- This piece closes the lengthwise opening of an elastic sleeve on the upper arm. A helper opens and shuts it at every session.
- Positions are measured down from the shoulder joint, and angles from the outward side (0°) toward the rear (90°).
- The sleeve's outer face has loops. At 205 mm it is 85 × 93 mm across, longer from front to rear.
- The opening runs down the sleeve at −110°. Its edges butt.
- The stretched sleeve, 167 mm long, presses the arm with 4 kPa and pulls the edges apart.
- Neighbours on the sleeve: a cuff that closes across the opening down to 126 mm, a strap that ends 149 mm down and stops at −78°, short of the opening, a hem tape that starts at 259 mm, where a closed elbow tube is sewn on, and a pad's strip that ends at −139°.
- 10 a year.

The pull across the opening is pressure times radius times length: 0.004 × 43 × 167 = 29 N. That is light, and the sleeve already has loops, so a single piece of 1 mm hook tape is strong enough. It is cut flat and bends round the arm. One side is sewn down and the other hooks on.

It is 129 mm high and spans 52°, about 36 mm round the arm. Centred at −106° and 192.5 mm down, it reaches about 16 mm past the opening on one side and 20 mm on the other. Even the short side has some 1,750 mm² of hooks, so the shear is only 0.02 N/mm².

The height comes from the opening. With a patch 70 mm high, centred 205 mm down, nothing holds the edges together over the 44 mm between the cuff and the patch, nor over the 19 mm above the hem, and there the sleeve gapes. So the patch runs from 128 to 257 mm down, which leaves 2 mm to the cuff above and 2 mm to the hem below. It runs only from −132° to −80°, so that it passes beside the strap, about 3 mm from its end, and stays 7° from the pad's strip. The outline is an oval with blunt ends, 45 mm high at the tips. Square corners would be the first to lift and catch on clothing.

CAD program (FreeCAD, mm):

```python
"""Hook patch."""

import FreeCAD as App
import Part
from FreeCAD import Vector
import math

CLOTH, WEBBING = 3, 1  # laminated loop fabric, nylon webbing
UPPER_CONE = ((-100, 38, 43), (-267, 40, 44))
PATCH_AT, PATCH_SPAN, PATCH_H = (-106, -192.5), 26, 129  # the oval hook patch that closes the upper sleeve from cuff to hem: middle, half its angle, height


def girth(cone, z, lift=0):
    """The half-widths of a cone at z, lift outside its surface."""
    (z0, *top), (z1, *bottom) = cone
    return [a + (b - a) * (z - z0) / (z1 - z0) + lift for a, b in zip(top, bottom)]


def on_limb(cone, azimuth, z, lift):
    """The point of a cone that faces this azimuth."""
    rx, ry = girth(cone, z, lift)
    c, s = math.cos(math.radians(azimuth)), math.sin(math.radians(azimuth))
    size = math.hypot(rx * c, ry * s)
    return Vector(rx * rx * c / size, ry * ry * s / size, z)


STEPS = 8  # sections through a fold


def folds(rungs):
    """A strip is given by rungs, from one edge to the other. It lies flat between them and is rounded over each.
    Gives the rungs, brought into true, and the fold at each inner one."""
    true = [rungs[0]]
    normals = []
    for p, q in rungs[1:]:
        a, b = true[-1]
        normal = ((p + q) / 2 - a).cross(b - a).normalize()
        true.append(tuple(v - normal * normal.dot(v - a) for v in (p, q)))
        normals.append(normal)
    out = []
    for before, (a, b), after, n0, n1 in zip(true, true[1:], true[2:], normals, normals[1:]):
        along = (b - a).normalize()
        onward, beyond = along.cross(n0), along.cross(n1)
        angle = math.degrees(math.atan2(n1.dot(onward), n1.dot(n0)))
        steps = [(v - u, u - w) for u, v, w in zip((a, b), after, before)]
        slants = [(back.dot(along) / back.dot(onward), ahead.dot(along) / ahead.dot(beyond)) for ahead, back in steps]
        setback = 0.42 * min(min(ahead.dot(beyond), back.dot(onward)) for ahead, back in steps)
        radius = setback / math.tan(math.radians(max(abs(angle), 0.01)) / 2)
        start = [v - onward * setback for v in (a, b)]
        centre = start[0] - n0 * math.copysign(radius, angle)
        out.append((centre, along, angle, n0, start, [(s * setback, e * setback) for s, e in slants]))
    return true, normals, out


def across(start, along, slants, t):
    """Both edges of the strip, before turning, the share t of the way through a fold."""
    return [p + along * (t * t * ahead - (1 - t) ** 2 * back) for p, (back, ahead) in zip(start, slants)]


def sections(rungs):
    """Edge, edge and normal of the strip, place by place."""
    true, normals, bends = folds(rungs)
    out = [(*true[0], normals[0])]
    for centre, along, angle, normal, start, slants in bends:
        for k in range(STEPS + 1):
            t = k / STEPS
            spin = App.Rotation(along, angle * t)
            a, b = [centre + spin.multVec(p - centre) for p in across(start, along, slants, t)]
            out.append((a, b, spin.multVec(normal)))
    return out + [(*true[-1], normals[-1])]


def round_limb(cone, lift, thickness, rows):
    """A strap that runs round a sleeve. Rows: azimuth, top, bottom, and how far it stands off."""
    return [tuple(on_limb(cone, azimuth, z, lift + thickness / 2 + off) for z in ends) for azimuth, *ends, off in rows]


def rounded_tab(cone, lift, thickness, middle, span, z, height):
    """An oval of cloth on a sleeve."""
    steps = [(-1, 0.35), (-0.88, 0.7), (-0.65, 0.92), (-0.35, 1), (0, 1), (0.35, 1), (0.65, 0.92), (0.88, 0.7), (1, 0.35)]
    return round_limb(cone, lift, thickness, [(middle + span * t, z + height * h / 2, z - height * h / 2, 0) for t, h in steps])


rungs = rounded_tab(UPPER_CONE, CLOTH, WEBBING, PATCH_AT[0], PATCH_SPAN, PATCH_AT[1], PATCH_H)

half = WEBBING / 2
rims = [Part.makePolygon([a - n * half, b - n * half, b + n * half, a + n * half, a - n * half]) for a, b, n in sections(rungs)]
runs = [run for k in range(0, len(rims) - 2, STEPS + 1) for run in (rims[k:k + 2], rims[k + 1:k + STEPS + 2])] + [rims[-2:]]
faces = [Part.Face(rims[0]), *(face for run in runs for face in Part.makeLoft(run).Faces), Part.Face(rims[-1])]
cloth = Part.makeCompound(faces)
cloth.sewShape(1e-4)

result = Part.Solid(cloth.Shells[0])
Part.show(result)
```
